The roof of an outdoor drone is a tray and a lid whose rims, 1.6 mm wide, face each other across a 1.3 mm gap, and the seam at each front corner has to keep out water jets at -20 to 50 °C. From the model's origin, which lies on the roof's centre line 5 mm aft of its middle, the right-hand rim's outer edge runs straight across 140 mm ahead, slants from 60 mm aside to a point 122 mm ahead and 79 mm aside, then runs aft at 79 mm aside, with 12 mm corner radii. Camera pads close the seam on either side of this corner and end 42 mm aside on the front edge and 2 mm ahead of the origin on the side; the left corner is a mirror image, which makes 1,000 seals a year.

A flat strip can follow this corner, so it is die-cut from closed-cell foam with adhesive on one face. Foam 2 mm thick is squeezed to 1.3 mm, by 35%, which takes up unevenness in two moulded rims without bowing the lid.

The strip is 3.5 mm wide, although the rims are only 1.6 mm. Cut to the rim's width it would be taller than wide and would tip over as the lid closes. The spare 1.9 mm stands free on the inside. Its outer edge follows the rim exactly, so nothing shows.

Both ends are cut square and press against the camera pads. The pads press on the rims from inside, so only the spare 1.9 mm is sure to touch them. A strip that ended just where the pads do would touch them without any squeeze: if strip and pad are each 0.5 mm short or out of place, a gap of 1 mm lets the jets in. Each end is therefore 1.5 mm longer, cut to reach 40.5 mm aside on the front edge and 0.5 mm ahead of the origin on the side, and with both errors it is still pressed by 0.5 mm. The strip is laid after the cameras are in, with its ends pushed back against the pads, as a pad that came down later would drag the longer end with it. One die serves both corners: for the left ones the foam is laid the other way up, so that the adhesive again faces the tray.

The model, in build123d:

```python
"""Front roof gasket."""

import math
from build123d import *

FOAM = 2
GASKET_W = 3.5
ROOF_PLAN = [(130, 60, 12), (112, 79, 12), (-122, 79, 12), (-140, 60, 12)]
ROOF_SEAM, ROOF_TOP = 124, 136
LID_TIERS = [(ROOF_SEAM, 0), (131.5, 0.4), (ROOF_TOP, 5)]
HUMP, HUMP_TIERS = (44, 120, -64, 64), [(ROOF_TOP - 1, 0), (ROOF_TOP + 3, 4)]
EYE_L = 84
END_PRESS = 1.5  # by which each end is longer than the room between the camera pads, and so is pressed against its pad
ROOF_EYES = [(-127, 0, 180), (40, -66, -90), (40, 66, 90), (117, 0, 0)]  # x, y, heading
UP_EYE, DOWN_EYE = (92, 16, 126), (52, 16, -13)  # the upward and downward cameras, which don't cross this seam


def whole(half):
    """A plan from its right half."""
    return [*half, *((x, -y, *r) for x, y, *r in reversed(half))]


def oblong(x0, x1, y0, y1, r=0):
    return [(x1, y0, r), (x1, y1, r), (x0, y1, r), (x0, y0, r)]


def corners(points):
    """Each corner of a closed figure: its point, its radius, and the ways back and onward."""
    for before, (x, y, *r), after in zip(points[-1:] + points[:-1], points, points[1:] + points[:1]):
        here = Vector(x, y)
        yield here, r[0] if r else 0, (Vector(*before[:2]) - here).normalized(), (Vector(*after[:2]) - here).normalized()


def inset(points, by):
    """A convex figure drawn in all round."""
    return [(*tuple(p + (a + b).normalized() * by / math.sin(math.radians(a.get_angle(b)) / 2))[:2], r and max(r - by, 0.5)) for p, r, a, b in corners(points)]


def outline(points, plane=Plane.XY):
    """A sketch through corners (x, y) or (x, y, radius)."""
    with BuildSketch(plane) as sketch:
        with BuildLine():
            ends = []
            for p, r, a, b in corners(points):
                half = math.radians(a.get_angle(b)) / 2
                ends.append((p + a * r / math.tan(half), p + b * r / math.tan(half)))
                if r:
                    ThreePointArc(ends[-1][0], p + (a + b).normalized() * (r / math.sin(half) - r), ends[-1][1])
            for (_, start), (end, _) in zip(ends, ends[1:] + ends[:1]):
                Line(start, end)
        make_face()
    return sketch.sketch


def tiered(plan, tiers, plane=Plane.XY):
    """A drafted body: the plan, drawn in at each (height, inset)."""
    with BuildPart() as body:
        loft([outline(inset(plan, by), plane.offset(z)) for z, by in tiers], ruled=True)
    return body.part


def hollow(tiers, wall):
    """The tiers of the room in a shell that is open at its first tier."""
    way = math.copysign(1, tiers[-1][0] - tiers[0][0])
    return [(z - way * wall * (1 if (z, by) == tiers[-1] else 0.4), by + wall * (0.4 if (z, by) == tiers[-1] and len(tiers) > 2 else 1)) for z, by in tiers]


def at(place, x=0, y=0, z=0):
    return list((place * Pos(x, y, z)).position)


EYE_PLACES = [*(Pos(x, y, ROOF_SEAM) * Rot(0, 0, heading) * Rot(180 * (y < 0), 0, 0) for x, y, heading in ROOF_EYES),
              Pos(UP_EYE) * Rot(0, 0, 180) * Rot(0, -90, 0), Pos(DOWN_EYE) * Rot(0, 90, 0)]  # each looks along its X


def lid_form(wall=0):
    with BuildPart() as form:
        add(tiered(whole(ROOF_PLAN), hollow(LID_TIERS, wall)))
        add(tiered(oblong(*HUMP, 14), [(z - wall, by + wall / 2) for z, by in HUMP_TIERS]))
    return form.part


def seam_gasket(shell, breaks, near):
    """The stretch of a seam's gasket that lies nearest to a point; breaks: the places and widths of what crosses the seam."""
    rim = shell.faces().sort_by(Axis.Z)[0]
    with BuildPart() as strip:
        with BuildSketch() as flat:
            add(rim)
            offset(amount=-GASKET_W, mode=Mode.SUBTRACT)
            for place, width in breaks:
                add(outline([at(place, x, y)[:2] for x, y, _ in oblong(-20, 20, -width / 2, width / 2)]), mode=Mode.SUBTRACT)
        extrude(flat.faces().sort_by_distance((*near, 0))[0], FOAM, dir=(0, 0, 1))
    return strip.part


corner = 2

result = seam_gasket(lid_form(), [(place, EYE_L - 2 * END_PRESS) for place in EYE_PLACES[:4]], ROOF_PLAN[corner][:2])
```
